In a drone's camera cage, a rod of 8.95 mm slides in an upright tube, 11.96 mm outside and 9 mm inside, to suit cameras of different heights. This part locks the rod at the tube's upper end. The tube has a 3.4 mm side hole facing the rear, 6 mm below its top edge. Nothing may stand above that edge, because the bar on the rod comes down to it. To the side, an arm of the yoke passes 15 mm from the tube's axis as the cage tilts; to the rear there is room. A hard landing pushes each rod with about 10 N along its length. It is set with a hex key, outdoors. The number needed is 120 a year.

A screw straight into the tube would find only 1.5 mm of wall, three turns of an M3 thread, and would soon strip. The collar slips over the tube and lends it thread: a lug at the back gives 5.5 mm of M3. The screw goes through the tube's side hole and presses on the rod. At 200 N and a friction of 0.15, counted on the screw's tip and again where the rod meets the tube, it holds 60 N against 10 N.

I mill it from 6061 bar and bore it to 12 mm. It is 12 mm high with the screw at mid-height, so its top comes level with the tube's. The ring is 16.5 mm across, a wall of 2.25 mm, and stays nearly 7 mm clear of the passing arm. The lug is 8 mm wide and blends into the ring with 3.5 mm radii, the size of the cutter. The screw also keeps the collar from turning or sliding off.

The part in build123d (millimetres):

```python
"""Collar."""

from functools import cache
from build123d import *

CORNER = 3.5
LEAD_IN = 0.3
TUBE_D = 12
COLLAR_D = 16.5
COLLAR_H = 12
DOWN = (Align.CENTER, Align.CENTER, Align.MAX)


def at(point, way):
    """A place whose z points along way."""
    return Plane(origin=point, z_dir=way).location


def bore(places, d, depth):
    with Locations(*places):
        Cylinder(d / 2, depth, align=DOWN, mode=Mode.SUBTRACT)


def seat(places, d, depth):
    """A bore that something fits into, with its lead-in."""
    bore(places, d, depth)
    with Locations(*places):
        Cone(d / 2, d / 2 + LEAD_IN, LEAD_IN, align=DOWN, mode=Mode.SUBTRACT)


COLLAR_LUG = 11.5
COLLAR_HOLE = at((0, COLLAR_LUG, 0), (0, 1, 0))


@cache
def make_collar():
    """Its screw goes through the tube and locks the rod."""
    with BuildPart() as collar:
        with BuildSketch() as plan:
            Circle(COLLAR_D / 2)
            Rectangle(8, COLLAR_LUG, align=(Align.CENTER, Align.MIN))
            fillet([v for v in plan.vertices() if 5 < v.Y < 9], CORNER)
        extrude(amount=COLLAR_H / 2, both=True)
        seat([at((0, 0, -COLLAR_H / 2), (0, 0, -1))], TUBE_D, COLLAR_H)
        bore([COLLAR_HOLE], 3, COLLAR_LUG)
    return collar.part


result = make_collar()
```
